- Hangs one corner of a 5.4 kg bathroom ceiling unit from an M6 drop rod, held between two nuts.
- Datum: the rod's axis. The unit's flat plastic back starts 25 mm away at one end of the unit and 16 mm away at the other. One design must serve both ends.
- The back can take screws from 10 mm inside its edge.
- Nothing may reach more than 14 mm beyond the rod, where the next ceiling module begins.
- The rod may be up to 4 mm out of place along the unit.
- Load: 40 N, a quarter of the weight times three.
- Humid ceiling void, no upkeep.
- 200,000 a year.

A flat strip on the unit's back reaches both rod positions, so no bend is needed. It is 80 × 20 mm, blanked and pierced from 2 mm galvanised steel, which suits the void and the volume.

The rod passes a 15 × 7 mm slot, which gives an M6 rod 4.5 mm each way along the unit. Two 4.6 mm holes, 36 and 60 mm from the slot's centre, take screws into the plastic.

The weakest section is at the nearer hole. With the rod at the slot's far end, 40 N × 40.5 mm over (20 − 4.6) × 2² / 6 = 10.3 mm³ gives 158 MPa, below the 200 MPa or more at which such sheet usually yields. At 1.5 mm thick it would be 280 MPa and could bend.

The nose ends 12 mm beyond the slot's centre. Corners are rounded to 5 mm for handling.

The model, in OpenSCAD:

```openscad
// Hanger bracket. The origin is the centre of the screw hole nearer the slot; the rod's axis is at x = ROD_X.

$fn = 96;

HANGER_W = 20;
HANGER_T = 2;
HANGER_PITCH = 24;
HANGER_HOLE = 4.6;
ROD_X = 36;
ROD_PLAY = 8;
ROD_SLOT = 7;
HANGER_TAIL = HANGER_PITCH + 8;
HANGER_NOSE = ROD_X + 12;
HANGER_R = 5;

module bracket() {
    translate([(HANGER_NOSE - HANGER_TAIL) / 2, 0])
        offset(r = HANGER_R)
            square([HANGER_NOSE + HANGER_TAIL - 2 * HANGER_R, HANGER_W - 2 * HANGER_R], center = true);
}

module holes() {
    for (x = [0, -HANGER_PITCH])
        translate([x, 0])
            circle(d = HANGER_HOLE);
}

module rod_slot() {
    translate([ROD_X, 0])
        hull()
            for (x = [-ROD_PLAY / 2, ROD_PLAY / 2])
                translate([x, 0])
                    circle(d = ROD_SLOT);
}

linear_extrude(height = HANGER_T)
    difference() {
        bracket();
        holes();
        rod_slot();
    }
```
